A patient hangs from a fork held out in front of a lifting mast. Your piece is the level member between mast and fork.

Measure from the mast's axis, forward. At 35 mm the member's centreline meets a corner piece that falls away at 45° toward the mast; it will be cut from your section. At 246 mm the member ends square against the fork's cross bar, which is 40 mm high. A brace will be welded under the corner. The hooks hang at 616 mm, 250 mm to each side. Worst case, the whole 1,320 N hangs on one of them.

Two 4 mm cables must pass through, out of sight; they go on into the fork by a 24 mm hole in its cross bar, on your centreline. It works indoors above people's heads and is wiped clean. We build 300 a year.

With the load on one hook the member bends and twists at once, so it should be a closed section. I choose 60 × 40 × 4 mm rectangular tube in S355, laid flat: 40 mm high to match the fork's bar, 60 mm wide for a long weld on that bar.

At the corner the bending is 1,320 N × 581 mm = 767 N m, or 90 MPa on 8,500 mm³. The twist of 330 N m adds 21 MPa of shear. Together that is about 97 MPa, under a third of the yield.

The piece is sawn 211 mm long on the centreline: a 22.5° mitre at the corner, longer on top, and a square cut at the fork. It has no holes. The 52 × 32 mm bore carries both cables, and the open ends let them in and out. Powder coat follows welding.

The part in FreeCAD (millimetres):

```python
"""Boom tube. x = 0 is the corner, 35 mm forward of the mast's axis; x runs forward to the fork, and y points up."""

import math
import FreeCAD as App
import Part
from FreeCAD import Vector

COLUMN_X = 392
MITRE = 22.5
BOOM_W, BOOM_H, BOOM_R, BOOM_CORNER = 60, 40, 5, 35
BOOM_WALL = 4
FORK, FORK_X = 40, 126


def tan(degrees):
    return math.tan(math.radians(degrees))


def rounded_bar(w, h, r, start, end):
    """Bar along x from start to end, w along y and h along z, with its long edges rounded."""
    bar = Part.makeBox(end - start, w, h, Vector(start, -w / 2, -h / 2))
    return bar.makeFillet(r, [e for e in bar.Edges if e.BoundBox.XLength > 1])


def tube(w, h, wall, r, length, start=0):
    """Hollow section along x from 0, w along y; start is its mitre."""
    outside = rounded_bar(w, h, r, -w, length)
    inside = rounded_bar(w - 2 * wall, h - 2 * wall, r - wall, -w, length)
    waste = Part.Face(Part.makePolygon([
        Vector(-w * tan(start), -w, -h),
        Vector(w * tan(start), w, -h),
        Vector(-2 * w, w, -h),
        Vector(-2 * w, -w, -h),
        Vector(-w * tan(start), -w, -h),
    ])).extrude(Vector(0, 0, 2 * h))
    return outside.cut(inside).cut(waste)


result = tube(BOOM_H, BOOM_W, BOOM_WALL, BOOM_R, COLUMN_X - BOOM_CORNER - FORK_X - FORK / 2, -MITRE)
Part.show(result)
```
